Under the nose of a toy robot car hangs a small board that reads a dark line 20 mm wide and carries the front caster. Design that board.

Datum: car's centre line, 58 mm behind the caster ball's centre, y to the rear. Two M3 pillars meet the top face at (±8.6, -44). The caster cup hangs beneath, on 2.2 mm tapping screws driven from above at (0, -50.5) and (0, -65.5); its front ear has a 3.8 mm radius. A 2 × 2 pin header at 2.54 mm pitch plugs upward at (9.7, -52.7). The cell's cover is behind; stay ahead of y -32.

The two reflective sensors are TCRT5000, 10.2 × 5.8 mm, with their lenses 4.6 mm apart along the long side. The underside is 13.4 mm above the floor. A hard press on the car puts 21 N up through the ball. Quantity: 10,000 a year.

Both sensors must see a 20 mm line at once. Laid across the car at x ±7, their outer lenses are 9.3 mm from the centre, just inside the line. Their bodies then reach x ±12.1, which sets the board's width at 25 mm.

The sensors sit at y -37.8, behind the pillars, and the board ends at y -33.2. From the header forward it narrows through rounded shoulders to a tongue of 3.8 mm radius that matches the cup's front ear.

The board is 1.6 mm FR4, since it is a circuit anyway. The ball's 21 N acts 14 mm ahead of the pillars: 294 N mm on a section of 18.6 mm, net of the pillars' holes, about 37 MPa, which FR4 carries well. Holes for the sensors' pegs and key pins fix their place and direction before soldering.

The part in OpenSCAD (millimetres):

```openscad
// Line board.

$fn = 96;

SIDES = [1, -1];
pcb_t = 1.6;
pin_pitch = 2.54;
m3_clear = 3.2;
tapping_clear = 2.4;
pillar_at = [8.6, -44];
line_w = 25;
line_shoulder_y = -56;
line_shoulder_r = 8;
line_neck_y = -63.3;
line_corner = 2;
line_end_y = -33.2;
line_header_at = [9.7, -52.7];
line_sensor_at = [7, -37.8];
line_pins = [for (sy = SIDES, sx = SIDES) [sx * pin_pitch / 2, sy * pin_pitch / 2]];
sensor_legs = [[-1.27, 2.75], [1.27, 2.75], [-1.27, -2.75], [1.27, -2.75]];
sensor_pegs = [[-1.9, 0], [1.9, 0]];
sensor_peg_d = 2.5;
sensor_key = [[2.45, -4.65]];
caster_y = -58;
caster_ear_r = 3.8;
caster_pitch = 15;
tip_y = caster_y - caster_pitch / 2;

function mirrored(p) = [for (s = SIDES) [s * p[0], p[1]]];

function unit(v) = v / norm(v);

// Arc of radius r that rounds the corner p on the way from a to b.
function rounded(a, p, b, r) =
    let (
        u = unit(a - p),
        v = unit(b - p),
        half_angle = acos(u * v) / 2,
        centre = p + unit(u + v) * r / sin(half_angle),
        start = p + u * r / tan(half_angle) - centre,
        from = atan2(start[1], start[0]),
        sweep = -sign(cross(u, v)) * (180 - 2 * half_angle),
        steps = ceil($fn * abs(sweep) / 360)
    )
    [for (i = [0:steps])
        centre + r * [cos(from + sweep * i / steps), sin(from + sweep * i / steps)]];

module holes(d, places) {
    for (p = places) translate(p) circle(d = d);
}

module plan() {
    tip = [caster_ear_r, tip_y];
    neck = [caster_ear_r, line_neck_y];
    shoulder = [line_w / 2, line_shoulder_y];
    end = [line_w / 2, line_end_y];
    half = concat(
        [tip],
        rounded(tip, neck, shoulder, line_corner),
        rounded(neck, shoulder, end, line_shoulder_r),
        rounded(shoulder, end, [-line_w / 2, line_end_y], line_corner)
    );
    polygon(concat(half, [for (i = [len(half) - 1:-1:0]) [-half[i][0], half[i][1]]]));
    translate([0, tip_y]) circle(caster_ear_r);
}

module sensor_holes() {
    holes(1, sensor_legs);
    holes(sensor_peg_d, sensor_pegs);
    holes(1, sensor_key);
}

linear_extrude(pcb_t)
    difference() {
        plan();
        // pillar
        holes(m3_clear, mirrored(pillar_at));
        // caster
        holes(tapping_clear, [for (s = SIDES) [0, caster_y + s * caster_pitch / 2]]);
        // header
        translate(line_header_at) holes(1, line_pins);
        // sensors hang under the board, across the car, their keys inward
        for (s = SIDES)
            translate([s * line_sensor_at[0], line_sensor_at[1]])
                rotate(-90 * s)
                    mirror([1, 0]) sensor_holes();
    }
```
